Under the seat of a rehabilitation chair, a cross member holds two upright pivot pins on which the chair's side arms swing. Positions are from its mid-length and its top face.

- Two hangers, 30 mm square, come down onto the top face at 85 mm either side of the middle.
- Two pins stand upright at 175 mm either side. Each has a 24.9 mm spigot reaching 43 mm below the top face, and a 36 mm collar that sits on that face.
- Either pin may bring in a tilting moment of 145 N m in any horizontal direction, with 530 N downward.
- The pins must stay upright and parallel; the hangers and pins are mild steel.
- Indoor use, wiped with disinfectant.
- 100 a year.

The moment arrives as bending when the side arm's load hangs sideways and as twist when it hangs forward, so I want a closed section. Mild steel square tube, 40 × 40 × 2, welds to its neighbours and needs only sawing and drilling.

A 25 mm hole passes through both walls at each pin. The pin is then held at two levels 40 mm apart, and 145 N m becomes a pair of about 3.6 kN. The holes leave 7.5 mm of width on each side; a 30 mm tube would leave 2.5 mm, less its corner radius.

At the holes, bending gives 145,000 / 1,666 mm³ = 87 MPa. Twist in the full tube gives 145,000 / (2 × 1,436 × 2) = 25 MPa. The beam is 420 mm long, which leaves 22.5 mm between each hole and the tube's end, enough for an end plug 10 mm deep.

The part in CadQuery (millimetres):

```python
"""Pivot beam: z runs along it from mid-length and y points up from the tube's centre line, so the top face lies at y = 20."""

import cadquery as cq

PIVOT_X = 175  # each side arm swings about an upright under the shoulder
TUBE_WALL = 2
TUBE_R = 4
BEAM = 40
BEAM_LENGTH = 420
PIN_D = 25


def rounded_bar(w, h, length, r):
    return cq.Workplane("XY").box(w, h, length).edges("|Z").fillet(r)


bore = BEAM - 2 * TUBE_WALL
beam = rounded_bar(BEAM, BEAM, BEAM_LENGTH, TUBE_R).cut(
    rounded_bar(bore, bore, BEAM_LENGTH, TUBE_R - TUBE_WALL)
)

pins = (
    cq.Workplane("XZ")
    .pushPoints([(0, s * PIVOT_X) for s in (-1, 1)])
    .circle(PIN_D / 2)
    .extrude(BEAM, both=True)
)

result = beam.cut(pins)
```
